- Lid of a UV tower's head, over live wiring and a radio whose signal must get out.
- Datum: tower axis.
- It rests on an aluminium ring 598 mm across. M4 threads: at (267.3, ±41.9), turned to 12.75°, 34.25°, 55.75° and 77.25° in each quadrant, and at radius 264 every 90°.
- Control well: body 226 × 106 mm with round ends, and a flange 242 × 122 × 4 mm that must lie flush with the lid's top. Centre at radius 175, angle 135°, long side across the radius; glued in.
- Status lamp: M12 thread at (−15, 225).
- Room temperature varies by 25 °C. Disinfectant; hands lean on it. It must not feed a fire.
- Needed: 100 a year.

A metal lid would shut the radio in, so this is flame-retardant ABS. A hundred a year don't pay for a mould of this size, and I rout it from 12 mm sheet. It is 620 mm across, with the upper edge rounded 2 mm.

ABS grows more than the aluminium below it, by about 57 millionths per degree. At the outer screws, 271 mm out, 25 °C makes 0.4 mm. The 36 holes are 5 mm for M4 screws, which allows 0.5 mm each way.

Three quadrants have pockets 8 mm deep in the underside, which saves about 1.2 kg high on the tower. Ribs 16 mm wide stay between them, and outside 256 mm radius the full thickness takes the screws. The fourth quadrant stays solid for the controls. There a 4 mm rebate takes the well's flange flush, with 0.2 mm of play all round for the glue, and a 12.2 mm hole takes the status lamp.

The model, in CadQuery:

```python
"""Top disc. Plastic, so that the radio reaches out; its top face is z = 0."""

import math
import cadquery as cq

TUBE_STEP = 21.5
QUARTERS = [0, 90, 180, 270]
QUADRANT = [45 + (j - 1.5) * TUBE_STEP for j in range(4)]
TUBE_ANGLES = [q + a for q in QUARTERS for a in QUADRANT]
TOP_D = 620
TOP_T = 12
TOP_EDGE = 2
TOP_HOLE = 5  # room for the plastic to grow with warmth
TOP_POCKET_R = 256  # three pockets between ribs lighten its underside
TOP_POCKET_DEPTH = 8
TOP_POCKET_CORNER = 12
TOP_POCKET_ANGLES = [0, 180, 270]
TOP_RIB = 16
LOBE_AT = 245
PORT_R = 47.5  # each pair of the ring's threads lies at this radius about a point LOBE_AT from the axis
PORT_ANGLE = 62
PORTS = [(LOBE_AT + PORT_R * math.cos(math.radians(PORT_ANGLE)), s * PORT_R * math.sin(math.radians(PORT_ANGLE))) for s in (-1, 1)]
PILLAR_AT = 264
WELL_ANGLE = 135
WELL_AT = 175
WELL_L = 220
WELL_W = 100
WELL_WALL = 3
WELL_RIM = 11
WELL_RIM_T = 4
WELL_PLAY = 0.2
STATUS_AT = (-15, 225)
STATUS_HOLE = 12.2


def turned(angle, x, y=0):
    """The point (x, y) turned about the tower's axis."""
    c, s = math.cos(math.radians(angle)), math.sin(math.radians(angle))
    return x * c - y * s, x * s + y * c


PORT_HOLES = [turned(a, *p) for a in TUBE_ANGLES for p in PORTS]
PILLAR_HOLES = [turned(q, PILLAR_AT) for q in QUARTERS]


def well_outline(beyond):
    """The well's plan, so far beyond its inside."""
    return (
        cq.Workplane("XY")
        .center(*turned(WELL_ANGLE, WELL_AT))
        .slot2D(WELL_L + 2 * beyond, WELL_W + 2 * beyond, WELL_ANGLE - 90)
    )


def top_pocket():
    quadrant = cq.Workplane("XY").box(TOP_D, TOP_D, TOP_POCKET_DEPTH, centered=False)
    return (
        cq.Workplane("XY")
        .circle(TOP_POCKET_R)
        .extrude(TOP_POCKET_DEPTH)
        .intersect(quadrant.translate((TOP_RIB / 2, TOP_RIB / 2, 0)))
        .edges("|Z")
        .fillet(TOP_POCKET_CORNER)
        .translate((0, 0, -TOP_T))
    )


top = cq.Workplane("XY").circle(TOP_D / 2).extrude(-TOP_T).edges(">Z").fillet(TOP_EDGE)
for beyond, depth in ((WELL_RIM, WELL_RIM_T), (WELL_WALL, TOP_T)):
    top = top.cut(well_outline(beyond + WELL_PLAY).extrude(-depth))
for angle in TOP_POCKET_ANGLES:
    top = top.cut(top_pocket().rotate((0, 0, 0), (0, 0, 1), angle))
for d, places in ((TOP_HOLE, PORT_HOLES + PILLAR_HOLES), (STATUS_HOLE, [STATUS_AT])):
    top = top.cut(cq.Workplane("XY").pushPoints(places).circle(d / 2).extrude(-TOP_T))

result = top
```
